Suspension arms on a tracked sprayer swing on fixed steel pins of 11.9 mm. Each arm has two 4 mm steel plates with a 16 mm reamed hole for a bearing, which is what we need from you.

Datum is the plate's outer face. The next fixed plate is 8 mm further out, and the bearing should also keep the arm from sliding sideways across that gap. Leave 0.4 mm for paint and tolerance.

The swing is slow, about 20°, under up to 1.5 kN per plate when a wheel hits a kerb. Mud and spray mix reach the joint. Each machine has twelve, which makes 2,400 a year.

A 4 mm plate gives little bearing length: 1.5 kN on 4 x 12 mm would be 31 MPa. But the gap beside it has to be filled anyway. A thick flange 7.6 mm long does both jobs. It stops the arm 0.4 mm short of the next plate and stretches the bore to 11.6 mm, so the pressure falls to about 11 MPa.

The material is phosphor bronze, turned and reamed from bar; it runs well on steel when slow and dirty, and doesn't rust in its seat. The flange is 22 mm across, enough to bear on the plate round the 16 mm hole.

The seat is 16.06 mm for a press fit. Pressing closes the 12 mm bore by about 0.05 mm, but only in the plate; the flange's bore stays at 12 mm. Left so, the pin would rest mainly on the 4 mm in the plate, at near 31 MPa. So ream the bore to 12 mm again once the bush is pressed in, which leaves 0.1 mm of play on the pin along the whole 11.6 mm. The leading edge is chamfered by 0.4 mm to start it straight.

The part in FreeCAD (millimetres):

```python
"""Arm bush."""

import FreeCAD as App
import Part
from FreeCAD import Vector

PLATE_T = 4
ARM_IN = 20
BOGIE_IN = 26.5
PLATE_IN = 32
PIN_D = 12
BUSH_D = 16
BUSH_FLANGE_D = 22
BUSH_PRESS = 0.06
BUSH_END_PLAY = 0.4


def section(points):
    """A half section in XZ, to be revolved about Z."""
    corners = [Vector(x, 0, z) for x, z in points]
    return Part.Face(Part.makePolygon(corners + corners[:1]))


BUSHES = {"Arm bush": PLATE_IN - ARM_IN - PLATE_T - BUSH_END_PLAY, "Bogie bush": BOGIE_IN - ARM_IN - PLATE_T - BUSH_END_PLAY}
CHAMFER = 0.4


def bush_profile(name):
    flange, seat = BUSHES[name], (BUSH_D + BUSH_PRESS) / 2
    return [(BUSH_D / 2 - CHAMFER, -PLATE_T), (seat, -PLATE_T + CHAMFER), (seat, 0), (BUSH_FLANGE_D / 2, 0), (BUSH_FLANGE_D / 2, flange - CHAMFER), (BUSH_FLANGE_D / 2 - CHAMFER, flange)]


name = "Arm bush"

bush = section([(PIN_D / 2, -PLATE_T), *bush_profile(name), (PIN_D / 2, BUSHES[name])]).revolve(Vector(0, 0, 0), Vector(0, 0, 1), 360)

result = bush
Part.show(result)
```
